To tighten a drive belt in a dispenser, an M4 hexagon screw draws the idler's fork backward, and a block fixed to the bed's floor must take the pull of that screw's head, 90 N with both strands at their set tension. The floor has two M3 threads 14 mm apart, square to the belt, and the screw runs midway between them, 6 mm above the floor; a pocket sunk into the floor for the fork ends 3.5 mm in front of the threads' middles; 14.5 mm lie between the fork, drawn fully back, and the nearest wall, a cover comes 25 mm above the floor, and with three belts in each machine 1,200 blocks are needed a year.

A plain block is enough, milled from 6061-T6 bar to 8 × 22 × 14 mm. Two M3 screws go down through it into the floor, and a 4.5 mm cross hole passes the jack screw.

Belt tension tries to tip the block towards the fork. The fork's pocket reaches 0.5 mm under most of the block's front edge, so the block tips over the pocket's rim. With the pull 6 mm up and the M3 screws 3.5 mm from that rim, 90 × 6 / 3.5 = 154 N is shared by two screws, about 77 N each.

The 8 mm thickness leaves 6.5 mm of the gap for the 2.8 mm screw head and for clearance to fork and wall. Between the two upright holes, the cross hole keeps about 3 mm of metal on each side. Its height of 6 mm lets the hexagon turn clear of the floor. The outer corners stay square, since no neighbour needs them otherwise.

CAD program (build123d, mm):

```python
"""Jack block. Takes the head of the screw that tightens the belt"""

from build123d import *

CLEAR = {3: 3.4, 4: 4.5, 5: 5.5, 6: 6.6, 8: 9}  # ISO 273 clearance holes
FLOOR_W = -2  # the bed's floor, 2 mm below the level from which JACK_W is counted
FORK_W = 22
JACK_W = 4
JACK_T = 8
JACK_H = 14
JACK_HOLES = 14
UP = (0, 0, 1)
RIGHT = (1, 0, 0)
STANDING = (Align.CENTER, Align.CENTER, Align.MIN)


def grid(dx, dy, nx=2, ny=2, at=(0, 0)):
    """A centred rectangular pattern."""
    return [(at[0] + (i - (nx - 1) / 2) * dx, at[1] + (j - (ny - 1) / 2) * dy) for i in range(nx) for j in range(ny)]


def level(spots, z):
    return [(x, y, z) for x, y in spots]


def facing(point, way):
    return Plane(point, z_dir=way).location


def bosses(points, way, d, length, mode=Mode.ADD):
    with Locations(*[facing(p, way) for p in points]):
        Cylinder(d / 2, length, align=STANDING, mode=mode)


def holes(points, way, d, depth):
    bosses(points, way, d, depth, Mode.SUBTRACT)


with BuildPart() as jack:
    Box(JACK_T, FORK_W, JACK_H, align=STANDING)
    holes(level(grid(0, JACK_HOLES, 1, 2), 0), UP, CLEAR[3], JACK_H)
    holes([(-JACK_T / 2, 0, JACK_W - FLOOR_W)], RIGHT, CLEAR[4], JACK_T)

result = jack.part
```
